A slow bar carries a ratchet arm round a tube, and the arm rocks 15 strokes in each turn of the bar. How far it falls back sets the feed. Design the stop it falls on, which an operator moves with the tube to change the feed while the machine runs.

The tube is 19.95 mm outside with a 4 mm wall. It slides up to 12.5 mm toward the arm and doesn't turn. The arm is 14 mm thick. Raised, its edge is 18.6 mm from the tube's axis; fallen fully, 11.9 mm. With the tube drawn back the stop has to be clear of the arm's side, and with the tube fully in it has to hold the arm up.

It must be set along the tube at assembly, to match a second arm. The load is a light spring and constant tapping, in grease. Two a machine, 40 a year.

A cone turns sliding into lift. It grows from 22.5 to 37 mm in diameter over 11 mm, so its radius runs from 11.25 to 18.5. The arm's edge moves between 11.9 and 18.6, so the cone covers the whole fall.

Set 1.1 mm clear of the arm's side, it leaves the full stroke free. At 12.5 mm of travel it has gone 11.4 mm in. The arm then rests on the plain 37 mm part and hardly moves, so the feed is nil.

That plain part is 12 mm long and holds one radial M6 thread for a set screw, which lets each cone be placed to match its arm. The bore is 20 mm.

It is turned from 42CrMo4, because at any one setting the arm taps the same 15 places round the cone on every turn of the bar.

The model, in CadQuery:

```python
"""Adjusting cone."""

import cadquery as cq

BUSH_BORE = 20

# Stops the fall of a ratchet arm, and so sets the feed
body = (
    cq.Workplane("XZ")
    .polyline([
        (22.5 / 2, 0),
        (37 / 2, 11),
        (37 / 2, 23),
        (BUSH_BORE / 2, 23),
        (BUSH_BORE / 2, 0),
    ])
    .close()
    .revolve(360, (0, 0, 0), (0, 1, 0))
)

# M6 tapped hole through one wall
tapped = cq.Workplane("XZ", origin=(0, 18.5, 17)).circle(6 / 2).extrude(9)

result = body.cut(tapped)
```
